Inside a drone motor, two 6901 ball bearings (12 × 24 × 6 mm) sit against opposite faces of a shoulder in the housing. The faces are 12.0 mm apart and the shoulder's bore is 21 mm. The shaft, 11.99 mm, slides through both, and an end screw clamps the inner rings with about 1 kN.

- This part stands between the inner rings and turns with the shaft.
- The inner rings are 15.8 mm outside; nothing may touch the seals.
- Tightening the screw must not load the balls.
- 240 a year.

If the inner rings could be drawn closer than the shoulder holds the outer ones, the screw would squeeze the balls. So the length matters most: 12.1 mm, 0.1 mm longer than the shoulder. The clamp force then runs from ring to ring through this sleeve.

The outside is 15 mm. That bears on the inner rings, stays 0.4 mm a side within their edge, and clears the housing by 3 mm. The bore is 12.1 mm, to slide over the shaft. On the 62 mm² left, 1 kN makes 16 MPa, so plain 6061 is ample, and steel would only add weight.

It is drilled and reamed in the bar, parted off and faced to length, which keeps the ends square to the bore. A tilted end would cock the bearings.

The model, in CadQuery:

```python
"""Bearing spacer."""

import cadquery as cq

BEARING_BORE = 12
BEARING_W = 6
UPPER_BEARING_Z, LOWER_BEARING_Z = -44, -62

SHOULDER_Z = LOWER_BEARING_Z + BEARING_W  # from here up to the upper bearing; the rotor hangs on its top and lifts by its underside
SLEEVE_D, SLEEVE_BORE, SLEEVE_L = 15, BEARING_BORE + 0.1, UPPER_BEARING_Z - SHOULDER_Z + 0.1  # the end screw clamps the inner rings on it, not through the balls

result = cq.Workplane("XY").circle(SLEEVE_D / 2).circle(SLEEVE_BORE / 2).extrude(SLEEVE_L)
```
